Round the pedestal of a robot's base lies a moving cable loop, and two half shells must hide it and come off without dismantling the arm; this is the left one, 1,000 a year. Heights are from the base's underside and angles from straight ahead. The base has a turned rim of 198 mm radius from 44 to 72 mm, with M5 threads 59 mm up at 50, 100 and 135 degrees, and a plate turns overhead at 398 mm. The other half meets this one at 0 and 180 degrees, a band clamp draws both together between 376 and 392 mm, and a 34 mm cable bundle leaves at 171 degrees, 112 mm up, into a connector box whose hood covers the rear of the shells up to 299 mm. Expect knocks from feet and props.

The shell carries no load but knocks, so it is 2 mm S235 sheet, cut flat by laser and rolled to 200 mm outside radius. Its inside then lies on the 198 mm rim.

It runs from 45 to 396 mm in height: 1 mm above the ledge of the base, and 2 mm below the turning plate. Each vertical edge stops 0.2 degrees short of the middle, which leaves a seam of 1.4 mm between the halves, so the band can pull them in before the edges touch.

Three 5.5 mm holes match the threads in the rim. At the rear, a window from 152 degrees to the seam and from 78 to 250 mm up clears the cable bundle. It is open at the seam, so the half slides in sideways past cables that are already connected. All openings are cut in the flat, before rolling.

The part in FreeCAD (millimetres):

```python
"""Left drum."""

import math
import FreeCAD as App
import Part
from FreeCAD import Vector

CLEAR = {3: 3.4, 4: 4.5, 5: 5.5, 6: 6.6, 8: 9, 10: 11, 12: 13.5, 16: 17.5, 20: 22}  # ISO 273

DRUM_RADIUS, DRUM_SHEET, DRUM_BOTTOM, DRUM_TOP, DRUM_GAP = 200, 2, 45, 396, 0.2  # from each vertical edge to the middle of its seam, in degrees
RIM_RADIUS = DRUM_RADIUS - DRUM_SHEET
RIM_SCREW_Z, RIM_SCREW_ANGLES = 59, (50, 100, 135)
WINDOW_ANGLE, WINDOW_Z = 152, (78, 250)  # the cables' way into the connector box


def shell(radius, sheet, z0, z1, start, end):
    """A rolled sheet about z, between two angles; radius is its outside."""
    base, axis = Vector(0, 0, z0), Vector(0, 0, 1)
    sector = Part.makeCylinder(radius, z1 - z0, base, axis, abs(end - start))
    sector.rotate(Vector(0, 0, 0), axis, min(start, end))
    return sector.cut(Part.makeCylinder(radius - sheet, z1 - z0, base, axis))


drum = shell(DRUM_RADIUS, DRUM_SHEET, DRUM_BOTTOM, DRUM_TOP, DRUM_GAP, 180 - DRUM_GAP)
drum = drum.cut(shell(DRUM_RADIUS + 1, DRUM_SHEET + 2, *WINDOW_Z, WINDOW_ANGLE, 181))
for a in RIM_SCREW_ANGLES:
    way = Vector(math.cos(math.radians(a)), math.sin(math.radians(a)), 0)
    start = way * (RIM_RADIUS - 5) + Vector(0, 0, RIM_SCREW_Z)
    drum = drum.cut(Part.makeCylinder(CLEAR[5] / 2, 10, start, way))

result = drum.removeSplitter()
Part.show(result)
```
